Design the gripping end of a prosthetic finger, the part that touches whatever the wearer holds. Index and middle finger use the same one, so we need 600 a year.
- It starts at a flat seam, an ellipse 18.5 mm wide and 19 mm thick, flush with the finger's soft sleeve.
- Inside is a hard plastic tongue, 13.5 by 14 mm at the seam and about 11 by 8.5 mm near its end. From the seam's centre it curves toward the palm, through about 25 mm forward and 15 down, to about 38 and 32.
- The tongue has a 3 mm cross hole at 32.5 forward, 24.5 down.
- Pad force 35 N; 60 N against the side in a key pinch.
- It must hold smooth objects and look like a fingertip.
- Skin contact, -10 to 60 °C.

Grip on smooth things needs a soft, high-friction surface that stays soft in the cold, so this is silicone of 50 Shore A. It is moulded straight over the tongue: the silicone fills the 3 mm cross hole and is locked there, so the side force of a key pinch cannot strip it off.

The wall is about 2.5 mm at the seam and along the tongue. That is enough to settle round an edge, while the hard tongue close beneath keeps the tip from rolling away under 60 N.

The outside follows the tongue's curve and ends bent 48° toward the palm, so the pad faces the thumb. It narrows from 18.5 mm at the seam to about 13.5 by 9.5 mm near the end, for picking up small things. A flat 0.5 mm deep on the back makes the nail. Two shallow dimples lie behind it.

CAD program (build123d, mm):

```python
"""Finger tip."""

import functools
import math
from build123d import *

def polar(r, angle):
    return r * math.cos(math.radians(angle)), r * math.sin(math.radians(angle))


SEAM = {"little": (16.5, 17), "ring": (18, 18), "middle": (18.5, 19), "index": (18.5, 19)}  # width, thickness
TIPS = {
    "middle": [
        (5.5, -1.5, 20, 19, 18.5), (13, -9, 34, 19, 18.5), (25.5, -15, 40, 18, 16), (32.5, -24.5, 48, 17, 15), (38.5, -32, 48, 16, 13.5),
        (42.5, -34, 48, 13.5, 9.5)
    ],
    "ring": [
        (5, -2.3, 19, 18.5, 17.5), (12, -10, 36, 19, 17), (25, -16, 40, 17.5, 15), (32, -25.5, 47, 16.5, 15), (38, -32, 47, 15.5, 13.5),
        (41, -34, 47, 13, 10)
    ],
    "little": [
        (4.5, -2.8, 19, 17, 16), (9, -9.5, 36, 17, 15), (17.5, -15.5, 48, 16, 15), (21.5, -23.5, 56, 15, 13.5), (26.5, -28, 56, 14, 11.5),
        (29, -31, 56, 12, 8)
    ],
    "thumb": [(5, -0.5, 12, 21.5, 20), (13, -3, 20, 22, 18.5), (22, -6.5, 20, 22, 17), (30, -9, 20, 22, 14.5), (36.5, -10, 20, 18.5, 10)],
}
TIPS["index"] = TIPS["middle"]
KEY_HOLES = {**{name: rows[3][:2] for name, rows in TIPS.items()}, "thumb": (25.5, -7.5)}
TIP_WALL = 2.5
NAIL_DEPTH = 0.5
DIMPLE_D = 2.4
THUMB_SEAM = (21, 19)
SIDE = Plane.XZ  # its normal is -Y


def point(place, *xyz):
    return (place * Pos(*xyz)).position


def outline(corners):
    """A polygon; a corner's third number is its radius."""
    edges, ends = [], []
    for before, corner, after in zip(corners[-1:] + corners[:-1], corners, corners[1:] + corners[:1]):
        at, r = Vector(*corner[:2]), corner[2] if len(corner) > 2 else 0
        back, on = (Vector(*before[:2]) - at).normalized(), (Vector(*after[:2]) - at).normalized()
        half = math.radians(back.get_angle(on)) / 2
        ends.append((at + back * (r / math.tan(half)), at + on * (r / math.tan(half))))
        if r:
            edges.append(Edge.make_three_point_arc(ends[-1][0], at + (back + on).normalized() * (r / math.sin(half) - r), ends[-1][1]))
    edges += [Edge.make_line(a[1], b[0]) for a, b in zip(ends, ends[1:] + ends[:1]) if (a[1] - b[0]).length > 1e-6]
    face = Face(Wire(edges))
    return face if face.normal_at().Z > 0 else -face


def slab(shape, start, end, plane=Plane.XY, mode=Mode.ADD):
    """Extrudes a flat shape between two heights over a plane."""
    return extrude(plane.offset(start) * shape, amount=end - start, dir=plane.z_dir, mode=mode)


def boss(d, start, end, spots=((0, 0),), plane=Plane.XY, mode=Mode.ADD):
    with BuildSketch() as rounds:
        with Locations(*spots):
            Circle(d / 2)
    slab(rounds.sketch, start, end, plane, mode)


def bore(d, start, end, spots=((0, 0),), plane=Plane.XY):
    boss(d, start, end, spots, plane, Mode.SUBTRACT)


def block(u, v, start, end, plane=Plane.XY, mode=Mode.ADD, r=0):
    slab(outline([(u[0], v[0], r), (u[1], v[0], r), (u[1], v[1], r), (u[0], v[1], r)]), start, end, plane, mode)


def ball(d, at=(0, 0, 0), mode=Mode.ADD):
    with Locations(at):
        Sphere(d / 2, mode=mode)


def between(ring, following):
    return [(ring[k - 1], ring[k], following[k], following[k - 1]) for k in range(len(ring))]


def round_ring(place, width, thickness, count=8):
    """Cage points whose smoothed curve is an ellipse across X; they run from -Y over the top."""
    grow = 3 / (2 + math.cos(2 * math.pi / count))
    return [point(place, 0, -polar(grow * width / 2, 360 * k / count)[0], polar(grow * thickness / 2, 360 * k / count)[1]) for k in range(count)]


def outward(points, fields):
    normals = {}
    for a, b, c, d in fields:
        normal = (points[d] - points[b]).cross(points[c] - points[a])
        for corner in (a, b, c, d):
            normals[corner] = normals.get(corner, Vector()) + normal / math.sqrt(normal.length)
    return {corner: normal.normalized() for corner, normal in normals.items()}


def patches(points, fields):
    """The 4 x 4 control points of each field."""
    around, inner = {}, {}
    for field in fields:
        for corner in field:
            around.setdefault(corner, []).append(field)
    for field in fields:
        for k, corner in enumerate(field):
            n = len(around[corner])
            inner[field, corner] = [(n * a + 2 * b + c + 2 * d) / (n + 5) for a, b, c, d in zip(*(points[field[k - j]] for j in range(4)))]
    mean = lambda corner, other: tuple(sum(v) / len(v) for v in zip(*(inner[f, corner] for f in around[corner] if other in f)))
    return {(a, b, c, d): [[mean(a, a), mean(a, b), mean(b, a), mean(b, b)],
                           [mean(a, d), tuple(inner[(a, b, c, d), a]), tuple(inner[(a, b, c, d), b]), mean(b, c)],
                           [mean(d, a), tuple(inner[(a, b, c, d), d]), tuple(inner[(a, b, c, d), c]), mean(c, b)],
                           [mean(d, d), mean(d, c), mean(c, d), mean(c, c)]] for a, b, c, d in fields}


def rim(nets, fields, beside=None):
    """The free edges of these fields, or those that they share with the fields beside them."""
    sides, others = ({(field[k], field[(k + 1) % 4]): (field, k) for field in some for k in range(4)} for some in (fields, beside or fields))
    curves = lambda net: (net[0], [row[3] for row in net], net[3][::-1], [row[0] for row in net[::-1]])
    return [Edge.make_bezier(*curves(nets[field])[k]) for (a, b), (field, k) in sides.items() if ((b, a) in others) == bool(beside)]


def sewn(faces):
    solid = Solid(Shell(faces))
    return solid if solid.volume > 0 else Solid(solid.wrapped.Reversed())


def tip_cage(name, wall=0.0, last=None):
    """The cage of a tip from its seam at the origin; with a wall, of the core inside."""
    seam = THUMB_SEAM if name == "thumb" else SEAM[name]
    rows = [(-1, 0, 0, *seam), (0, 0, 0, *seam), (1, 0, 0, *seam), *TIPS[name][:last]]
    places = [Pos(along, 0, up) * Rot(Y=bend) for along, up, bend, _, _ in rows]
    points = {
        (n, k): at for n, (place, row) in enumerate(zip(places, rows)) for k, at in enumerate(round_ring(place, row[3] - 2 * wall, row[4] - 2 * wall))
    }
    points["end"] = point(places[-1], 0.5 if wall else 1.5, 0, 0)
    rings = [[(n, k) for k in range(8)] for n in range(len(rows))]
    return points, [field for a, b in zip(rings, rings[1:]) for field in between(a, b)] + [
        (rings[-1][k - 2], rings[-1][k - 1], rings[-1][k], "end") for k in range(0, 8, 2)
    ]


def tip_solid(points, fields):
    nets = patches(points, fields)
    return sewn([Face.make_bezier_surface(nets[field]) for field in fields[8:]] + [Face(Wire(rim(nets, fields[8:])))])


@functools.cache
def tip_body(name):
    """A soft tip as one solid, with the flat of the nail and two dimples behind it."""
    points, fields = tip_cage(name)
    nets, n = patches(points, fields), len(TIPS[name])
    on_skin = lambda n, k: Vector(nets[(n, k), (n, k + 1), (n + 1, k + 1), (n + 1, k)][0][0])
    behind, bed = on_skin(n, 2), on_skin(n + 1, 2)
    nail = Plane(bed, bed - behind, (bed - behind).cross(Vector(0, 1, 0)))
    with BuildPart() as tip:
        add(tip_solid(points, fields))
        block((-9, 12), (-9, 9), -NAIL_DEPTH, 5, Plane(nail.location * Rot(Y=7)), Mode.SUBTRACT)
        for k in (1, 3):
            ball(2 * DIMPLE_D, on_skin(n, k) + outward(points, fields)[n, k] * (DIMPLE_D - 0.35), Mode.SUBTRACT)
    return tip.part


@functools.cache
def tongue(name):
    """The end of the hard core, which the soft tip is moulded over."""
    with BuildPart() as core:
        add(tip_solid(*tip_cage(name, TIP_WALL, -1)))
        bore(3, -15, 15, [KEY_HOLES[name]], SIDE)  # keys the tip on
    return core.part


name = "middle"

with BuildPart() as tip:
    add(tip_body(name))
    add(tongue(name), mode=Mode.SUBTRACT)

result = tip.part
```
